- Seals a cast connection hood to the side of a welding robot's base against grinding dust.
- Datum: the middle of the joint; x along the 142 mm side, y along the 158 mm side.
- Base face: milled flat, 142 x 158 mm, with a window of 108 x 88 mm centred at x = 2.
- Hood rim: follows the same outline and is only 5 mm wide in places; round each screw it has a 12 mm boss.
- Four M5 screws pass through the joint at x = ±42, y = ±71. Their length suits a gap of 1 to 2 mm when tight.
- The hood comes off for service and goes back on the same seal.
- 800 a year, two per robot.

Dust has to be kept out along a rim that is only 5 mm wide, so I make the frame 10 mm wide: it still covers the rim if it is laid a little off. It is laser-cut from 2 mm EPDM sheet, which needs no tool and recovers when the hood comes off. I count on about 0.4 mm of squeeze, which leaves 1.6 mm between the faces.

The screws set the one special feature. They stand 71 mm from the middle, and the frame's inner edge is at 69 mm, so a 5.5 mm hole would break out into the opening. Each hole therefore gets a round eye of 14 mm, which leaves 4.25 mm of rubber round it on the inside. The outline is the joint's own 142 x 158 mm with corners of 8 mm. The inner edge stays clear of the window.

The model, in build123d:

```python
"""Hood gasket."""

from build123d import *

CLEAR = {3: 3.4, 4: 4.5, 5: 5.5, 6: 6.6, 8: 9, 10: 11, 12: 13.5}
GASKET = 2
WING_LENGTH = 142
WING_HEIGHT = 158
HOOD_SCREWS = [(i * 42, j * (WING_HEIGHT / 2 - 8)) for i in (-1, 1) for j in (-1, 1)]
wide = WING_LENGTH
deep = WING_HEIGHT
rim = 10
holes = HOOD_SCREWS

with BuildPart() as piece:
    with BuildSketch():
        RectangleRounded(wide, deep, 8)
        with BuildSketch(mode=Mode.SUBTRACT):
            RectangleRounded(wide - 2 * rim, deep - 2 * rim, 6)
            with Locations(*holes):
                Circle(7, mode=Mode.SUBTRACT)
        with Locations(*holes):
            Circle(CLEAR[5] / 2, mode=Mode.SUBTRACT)
    extrude(amount=GASKET)

result = piece.part
```
